- Foot of a robot's torso on each side, and runway for its battery drawer. Two a robot, 60 a year.
- Datum: the robot's middle, on top of the pelvis; x outward, y backward, z up.
- Pelvis: M6 threads at x 82, y ±14 and ±42.
- Torso side: stands at z 8, from x 98 to 108; M4 threads in its foot at x 102.5, y 0 and ±62.
- Drawer: floor at z 8, sides at x ±91.5. It enters from the front and must stop with its back at y 52, 1 mm before its plug bottoms. Its front plate, 195 mm wide and 0.5 mm above the rail, then has its back at y -72; guides must end behind it.
- Load: half of a 300 N m fore-and-aft moment from the torso, and a 5 kg battery at running shocks.
- A helper changes the battery in the dark.

Finding the slot in the dark asks for a lead-in. A 5 mm high guide runs along the rail, its last 12 mm tapered; between the tapers it leaves the drawer 0.5 mm a side.

The drawer must not stop on its plug. An M4 screw head stands in its way instead, with its front edge at y 52.

The rail is 8 mm thick. Its M6 heads sink from above, so the drawer slides over them; the M4 heads sink from below, so the rail sits flat on the pelvis. The 150 N m share pulls the farthest M4 with about 0.8 kN. The M6 row lies 20.5 mm farther in, and the rail levers on its inner edge, 14 mm beyond that: this raises the farthest M6's pull from 0.64 to about 1.6 kN, which an M6 bears easily. The M4's pull also bends the rail at the M6 row with 17 N m. Over the 47 mm of rail that it loads, less an M6 counterbore, that makes about 45 MPa; 6061-T6 yields at about 275, so it is enough.

Tapers and stop threads are repeated at both ends. Turned end for end, the same milled piece serves the other side.

The model, in build123d:

```python
"""Battery rail."""

from functools import cache
from build123d import *

PITCH = {2: 0.4, 2.5: 0.45, 3: 0.5, 4: 0.7, 5: 0.8, 6: 1, 8: 1.25, 10: 1.5}
TAP_DRILL = {2: 1.6, 2.5: 2.05, 3: 2.5, 4: 3.3, 5: 4.2, 6: 5, 8: 6.8, 10: 8.5}
CLEARANCE = {2: 2.4, 2.5: 2.9, 3: 3.4, 4: 4.5, 5: 5.5, 6: 6.6, 8: 9}
CAP_HEAD = {2: (3.8, 2, 1.5), 2.5: (4.5, 2.5, 2), 3: (5.5, 3, 2.5), 4: (7, 4, 3), 5: (8.5, 5, 4), 6: (10, 6, 5), 8: (13, 8, 6)}  # across, high, key
BUTTON_SINK = {3: (6.5, 2), 4: (8.5, 2.5), 5: (10.5, 3), 6: (11.5, 3.5)}  # counterbore across, deep
DRILL_POINT = 0.3  # of the diameter, at 118 degrees
PELVIS_TOP = 78
TORSO_HALF = 108
TORSO_DEEP = 78
SIDE_THICK = 10
PLATE_THICK = 8
INNER_HALF = TORSO_HALF - SIDE_THICK
RAIL_WIDE = 40
RAIL_TOP = PELVIS_TOP + PLATE_THICK
RAIL_SCREWS = [(82, y) for y in (-42, -14, 14, 42)]
SIDE_FOOT_SCREWS = (-62, 0, 62)
PACK = (180, 124, 106)
TUB_THICK = 1.52
BATTERY_FRONT = (195, 8, 110)
PACK_Y = -TORSO_DEEP - 2 + BATTERY_FRONT[1]  # the pack's front
GUIDE_LEAD, PACK_STOP = 12, (78, 4)  # length of the guides' tapered ends; x and thread of the screws that stop the drawer
TOP = Plane.XY
FRONT = Plane.XZ
CUT = Mode.SUBTRACT


def rounded(corners, radius=0):
    """A polygon with round corners; a third number is that corner's own radius."""
    with BuildSketch() as sketch:
        with BuildLine():
            Polyline(*[c[:2] for c in corners], close=True)
        make_face()
        for c in corners:
            if r := c[2] if len(c) > 2 else radius:
                fillet(sketch.vertices().sort_by_distance((*c[:2], 0))[0], r)
    return sketch.sketch


def box(u0, u1, v0, v1, radius=0):
    return rounded([(u0, v0), (u1, v0), (u1, v1), (u0, v1)], radius)


def pad(plane, sketch, start, end, mode=Mode.ADD):
    """Extrudes a sketch between two levels of a plane."""
    plane = (Plane(plane) if isinstance(plane, Location) else plane).offset(min(start, end))
    extrude(plane * sketch, abs(end - start), dir=plane.z_dir, mode=mode)


def turned(profile):
    """The solid of a profile (r, z) about z; a third number chamfers that corner."""
    points = []
    for before, (r, z, *size), after in zip(profile[-1:] + profile, profile, profile[1:] + profile[:1]):
        corner = Vector(r, z)
        points += [corner + (Vector(*p[:2]) - corner).normalized() * size[0] for p in (before, after)] if size else [corner]
    with BuildPart() as body:
        with BuildSketch(FRONT):
            with BuildLine():
                Polyline(*points, close=True)
            make_face()
        revolve(axis=Axis.Z)
    return body.part


def cut_at(frame, points, profile):
    tool = turned(profile)
    add([frame * Pos(*p) * tool for p in points], mode=CUT)


def drill(frame, points, d, depth, sink=None, blind=False, lead_in=0):
    """Holes down from a frame: plain, counterbored by sink (across, deep), or with a chamfered mouth."""
    mouth = [(sink[0] / 2, 0), (sink[0] / 2, -sink[1]), (d / 2, -sink[1])] if sink else [(d / 2 + lead_in, 0), (d / 2, -lead_in)][:1 + bool(lead_in)]
    cut_at(frame, points, [(0, 0), *mouth, (d / 2, -depth), (0, -depth - blind * DRILL_POINT * d)])


def tap(frame, points, thread, depth, blind=True):
    """Tapped holes; a blind one is drilled three pitches deeper."""
    core, floor = TAP_DRILL[thread] / 2, -depth - 3 * PITCH[thread]
    rest = [(core, -depth), (core, floor), (0, floor - 2 * core * DRILL_POINT)] if blind else [(0, -depth)]
    cut_at(frame, points, [(0, 0), (thread / 2, 0), (thread / 2, -depth), *rest])


FLIP = Rot(180, 0, 0)
SIDE_SCREW_X = TORSO_HALF - SIDE_THICK / 2


def pack_stop(way):
    """A screw whose head the drawer meets before its plug bottoms."""
    return PACK_STOP[0], way * (PACK_Y + PACK[1] + CAP_HEAD[PACK_STOP[1]][0] / 2)


@cache
def make_battery_rail():
    """One piece for both sides, drawn as the left one. The pelvis's top, z 0 in the brief, is z = 78 here."""
    guide, wall, end = PACK[0] / 2 + TUB_THICK + 0.5, INNER_HALF - 0.2, -PACK_Y - 2
    with BuildPart() as rail:
        pad(TOP, box(TORSO_HALF - RAIL_WIDE, TORSO_HALF, -TORSO_DEEP, TORSO_DEEP), PELVIS_TOP, RAIL_TOP)
        pad(TOP, rounded([(wall, -end), (wall, end), (guide, end - GUIDE_LEAD, 10), (guide, GUIDE_LEAD - end, 10)]), RAIL_TOP, RAIL_TOP + 5)
        tap(Pos(0, 0, RAIL_TOP), [pack_stop(way) for way in (-1, 1)], PACK_STOP[1], PLATE_THICK, blind=False)
        drill(Pos(0, 0, RAIL_TOP), RAIL_SCREWS, CLEARANCE[6], PLATE_THICK, sink=BUTTON_SINK[6])
        drill(Pos(0, 0, PELVIS_TOP) * FLIP, [(SIDE_SCREW_X - 0.5, y) for y in SIDE_FOOT_SCREWS], CLEARANCE[4], PLATE_THICK, sink=BUTTON_SINK[4])
    return rail.part


result = make_battery_rail()
```
